Design the wheel body of a mower's hub motor. It carries the tyre outside and the motor's magnets inside.

Datum: wheel axis; z outward from the tyre's inner edge.

- Magnet ring: 133 mm across, z = 14 to 34, glued. The stator inside leaves a 0.6 mm air gap; its windings reach z = 37.5.
- Bearing 15 x 32 x 9 at z = 32 to 41, outer ring pressed in; 340 N radial.
- Cover: closes the inner side at z = 3 with a spigot 133 mm across, 5 mm deep, sealed by a 2 mm O-ring. Five M4 screws at radius 78, from 79 degrees in steps of 72.
- Hub cap: five posts, 8.6 mm across, at radius 78, from 43 degrees in steps of 72, ending at z = 22. Their screws come through from the inner side.
- Tyre: rubber, stretched on at radius 88, between z = 6 and 46. Torque 9 N m, load 530 N.
- Water must not enter from outside. 200,000 a year.

Magnets, bearing and tyre could sit on two joined pieces, but each joint would eat into the 0.6 mm air gap. I make one die casting in A380 aluminium, and bore the magnet seat and bearing seat in one chucking.

The outer end is closed, so no shaft comes out there and no second shaft seal is needed. Its 3 mm wall lies 3.5 mm beyond the windings. A shoulder at z = 34 locates the magnet ring.

Between drum and tyre seat lies an open ring-shaped pocket, which keeps the walls at 2 to 5 mm so that the casting cools evenly. Ten ribs carry the wheel's load across it. Five hollow posts meet the hub cap's, and five bosses are tapped for the cover.

At 88 mm radius, 9 N m pulls on the tyre with about 100 N. Five keys, 1 mm proud, keep it from creeping round. The outside is painted.

CAD program (build123d, mm):

```python
"""Rim. Rotor drum and tyre seat in one die casting; stock: what the lathe takes off."""

import math
from build123d import *

RIB = 1.8
DRAFT = 1
CLEAR = 4.6
BOSS = 8.6
TYRE_W = 50
RIM_R = 88
TYRE_KEYS = 5
CAP_R = 91
ARMS = 5
BOLT_R, CAP_POST_ANGLE, CAP_POST_Z = 78, 43, 22
RIM_FACE = 3
ROTOR_D = 133
STACK_Z = 14
STACK = 20
TIP_Z = 32
INNER_BEARING = (17, 35, 10, 22.8)
OUTER_BEARING = (15, 32, 9, 20.4)
COVER_SEAT, RIM_SEAT = ((bearing[1] - 0.02) / 2 for bearing in (INNER_BEARING, OUTER_BEARING))  # radii of the N7 seats


def lean(height, degrees=DRAFT):
    """What a drafted face gains over its height."""
    return abs(height) * math.tan(math.radians(degrees))


def polar(radius, degrees):
    return radius * math.cos(math.radians(degrees)), radius * math.sin(math.radians(degrees))


def circle_of(radius, count, start=0):
    return [polar(radius, start + 360 * k / count) for k in range(count)]


def rect(length, width, radius=0, at=(0, 0)):
    return [(at[0] + a * length / 2, at[1] + b * width / 2, radius) for a, b in ((-1, -1), (1, -1), (1, 1), (-1, 1))]


def outline(corners, z=0, grow=0, on=Plane.XY):
    """The face inside corners (x, y) or (x, y, radius), counter-clockwise, grown by so much on every side."""
    points, stops = [Vector(c[0], c[1], z) for c in corners], []
    for k, point in enumerate(points):
        a, b = (point - points[k - 1]).normalized(), (points[(k + 1) % len(points)] - point).normalized()
        turn = math.atan2(a.cross(b).Z, a.dot(b))
        out = Vector(a.Y + b.Y, -a.X - b.X).normalized()
        point += out * (grow / math.cos(turn / 2))
        radius = max(corners[k][2] + math.copysign(1, turn) * grow, 0.3) if corners[k][2:] and corners[k][2] else 0
        back = radius * math.tan(abs(turn) / 2)
        stops.append((point - a * back, point - out * math.copysign(radius / math.cos(turn / 2) - radius, turn), point + b * back, radius))
    edges = []
    for k, (start, middle, end, radius) in enumerate(stops):
        edges += [Edge.make_three_point_arc(start, middle, end)] if radius else []
        edges.append(Edge.make_line(end, stops[(k + 1) % len(stops)][0]))
    return on * Face(Wire(edges))


def block(corners, root, tip, grow=0, draft=DRAFT, on=Plane.XY):
    """A drafted prism: its outline, grown by grow, lies at root, and it narrows toward tip."""
    if not draft:
        return Solid.extrude(outline(corners, root, grow, on), on.z_dir * (tip - root))
    ends = outline(corners, root, grow, on), outline(corners, tip, grow - math.copysign(lean(tip - root, abs(draft)), draft), on)
    return Solid.make_loft([face.outer_wire() for face in ends], ruled=True)


def pin(at, d, root, tip, draft=DRAFT, on=Plane.XY):
    """A round post or core of diameter d at its tip, wider toward its root."""
    plane = Plane(on.from_local_coords((at[0], at[1], root)), z_dir=on.z_dir * math.copysign(1, tip - root))
    return Solid.make_cone(d / 2 + lean(tip - root, draft), d / 2, abs(tip - root), plane) if draft else Solid.make_cylinder(d / 2, abs(tip - root), plane)


def bore(at, d, z0, z1, on=Plane.XY):
    return pin(at, d, z0, z1, 0, on)


def rib(a, b, root, tip, thick=RIB, on=Plane.XY):
    """A drafted rib from a to b, so thick at its tip."""
    along = (Vector(*b) - Vector(*a)).normalized()
    side = Vector(-along.Y, along.X) * (thick / 2)
    corners = [(p.X, p.Y) for p in (Vector(*a) - side, Vector(*b) - side, Vector(*b) + side, Vector(*a) + side)]
    return block(corners, root, tip, lean(tip - root, 0.6), 0.6, on)


def section(points):
    """The half section (radius, z) or (radius, z, corner radius) of a round piece."""
    return outline(points, on=Plane.XZ)


COVER_SCREWS, CAP_POSTS = circle_of(BOLT_R, ARMS, CAP_POST_ANGLE + 36), circle_of(BOLT_R, ARMS, CAP_POST_ANGLE)
KEY_ANGLES = [CAP_POST_ANGLE + 18 + 72 * k for k in range(TYRE_KEYS)]
RIM_END = TIP_Z + OUTER_BEARING[2]
RIM_RING, RIM_BOSS_Z = (ROTOR_D / 2 + 2.6, 1.6), TIP_Z + 1  # O-ring recess, and the mouth of the bearing seat
stock = 0.0

r, face, web, end, top, seat = ROTOR_D / 2, RIM_FACE - stock, RIM_FACE + 3, RIM_END + 3, TYRE_W - 4, RIM_SEAT
inside = [(0, RIM_END + 2), (12.5, RIM_END + 2), (12.7, RIM_END - stock), (seat - 1.8 * stock, RIM_END - stock)]
inside += [(seat - stock, RIM_BOSS_Z)] if stock else [(seat, RIM_BOSS_Z + 0.5), (seat + 0.5, RIM_BOSS_Z)]
inside += [(seat + 3.5, RIM_BOSS_Z), (seat + 4, RIM_END, 1.5), (r - 2.6, RIM_END, 1.5), (r - 2.3, STACK_Z + STACK - stock), (r - 2.6 * stock, STACK_Z + STACK - stock)]
inside += [(r - stock, face)] if stock else [(r, face + RIM_RING[1] + 0.5), (r + 0.5, face + RIM_RING[1]), (RIM_RING[0], face + RIM_RING[1]), (RIM_RING[0], face)]
outside = [(CAP_R, face), (CAP_R - 0.1, web), (RIM_R + 0.4, web), (RIM_R - 0.1, top), (RIM_R - 2.3, top), (RIM_R - 3.4, web + 1, 1.5), (r + 3.8, web + 1, 1.5), (r + 2.2, end, 4), (seat + 3, end), (seat + 1, end + 2), (0, end + 2)]
with BuildPart() as rim:
    revolve(section(inside + outside))
    add([rib(polar(r + 1, a), polar(RIM_R - 1.8, a), web, end - 4, 2) for a in range(CAP_POST_ANGLE + 18, 360 + CAP_POST_ANGLE, 36)])
    add([pin(at, BOSS + 0.4, web, CAP_POST_Z, 2) for at in CAP_POSTS] + [pin(at, BOSS - 0.6, web, web + 11, 2) for at in COVER_SCREWS])
    add([block(rect(3.4, 6, at=(RIM_R - 0.3, 0)), web - 1, TYRE_W - 9, draft=0.6).rotate(Axis.Z, a) for a in KEY_ANGLES])
    add([pin(at, CLEAR, face, CAP_POST_Z, 1.4) for at in CAP_POSTS], mode=Mode.SUBTRACT)
    add([pin(at, 2.5, face, web + 11, 1.4) if stock else bore(at, 4, face, web + 11) for at in COVER_SCREWS], mode=Mode.SUBTRACT)

result = rim.part
```
